- Opens one spring terminal of a 400 V plug by thumb (30 N at most) and must stay open by itself. Five per plug, 1,000,000 a year.
- Datum: the pivot axis, 19.7 mm from the plug's axis. "In" is toward the plug's axis, "back" toward the cable.
- Carrier: pivot grooves 2.15 mm high, from 3.2 to 4.5 mm either side of centre. The slot between them is 6.1 mm wide. Stops lie 0.9 mm in (folded) and 1.2 mm ahead (raised 90 degrees). The carrier's body ends 7 mm back.
- Spring: live steel, 1.3 mm in. Press it in by 2.9 mm. It then slopes inward toward the cable and pushes back with an estimated 80 N.
- Two sprung prongs ahead of the pivot, 6.2 mm apart, must hold the lever folded. Their V-shaped ribs stand 5.1 mm apart, level with the pivot.
- Folded, it fits a bore of 22.6 mm radius 1 mm back, narrowing to 19.3 at 31 mm.

The spring starts 1.3 mm from the pivot and must move 2.9 mm, so the raised cam reaches 4.2 mm. Its round nose is centred 3 mm out, and three finger grooves put the thumb about 10 mm out: 80 × 3 / 10 = 24 N. Folded, the 2.4 mm thick cam clears the spring by 0.1 mm.

Raised, the cam points straight in, but the pressed spring slopes. Its push drives the lever on against the stop, so the terminal stays open.

The handle is 13 mm long. Its last 6 mm overhang the carrier, so a thumb gets under it. V notches 0.5 mm deep in the cam's flanks take the prongs' ribs.

Each 2 mm trunnion carries 40 N about 0.9 mm from its root: 36 N mm / 0.785 mm³ = 46 MPa. That is too much for damp plain nylon, so I use PA6-GF30, flame-retardant because it touches a live spring. It is injection moulded and drawn along the trunnions, so the profile needs no slides.

The part in CadQuery (millimetres):

```python
"""Terminal lever. Raised, its cam opens the spring and passes centre"""

import cadquery as cq

PLAY = 0.2
LEVER_T = 2.4
LEVER_L = 13
NOSE_L = 3
TRUNNION_D = 2
TRUNNION_L = 8.8
PRONG_Y = 3.1

width = 2 * (PRONG_Y - PLAY)
side = cq.Workplane("XZ", origin=(0, width / 2, 0))

cam = side.center(-NOSE_L / 2, 0).slot2D(NOSE_L + LEVER_T, LEVER_T).extrude(width)
lever = (
    side.polyline([(0, -0.9), (LEVER_L - 4, -0.9), (LEVER_L, -0.2), (LEVER_L, LEVER_T / 2), (0, LEVER_T / 2)])
    .close()
    .extrude(width)
)
# finger grooves
grooves = side.center(LEVER_L - 3, LEVER_T / 2 + 0.3).rarray(1.6, 1, 3, 1).circle(0.6).extrude(width)
part = cam.union(lever).cut(grooves)

for s in (1, -1):  # notches for the two sprung prongs, which keep it folded when a wire holds the spring down
    notch = (
        cq.Workplane("YZ", origin=(-1.3, 0, 0))
        .polyline([(s * (PRONG_Y - 0.7), 0), (s * PRONG_Y, 0.9), (s * PRONG_Y, -0.9)])
        .close()
        .extrude(-(NOSE_L + 1))
    )
    part = part.cut(notch)

trunnion = cq.Workplane("XZ", origin=(0, TRUNNION_L / 2, 0)).circle(TRUNNION_D / 2).extrude(TRUNNION_L)

result = part.union(trunnion)
```
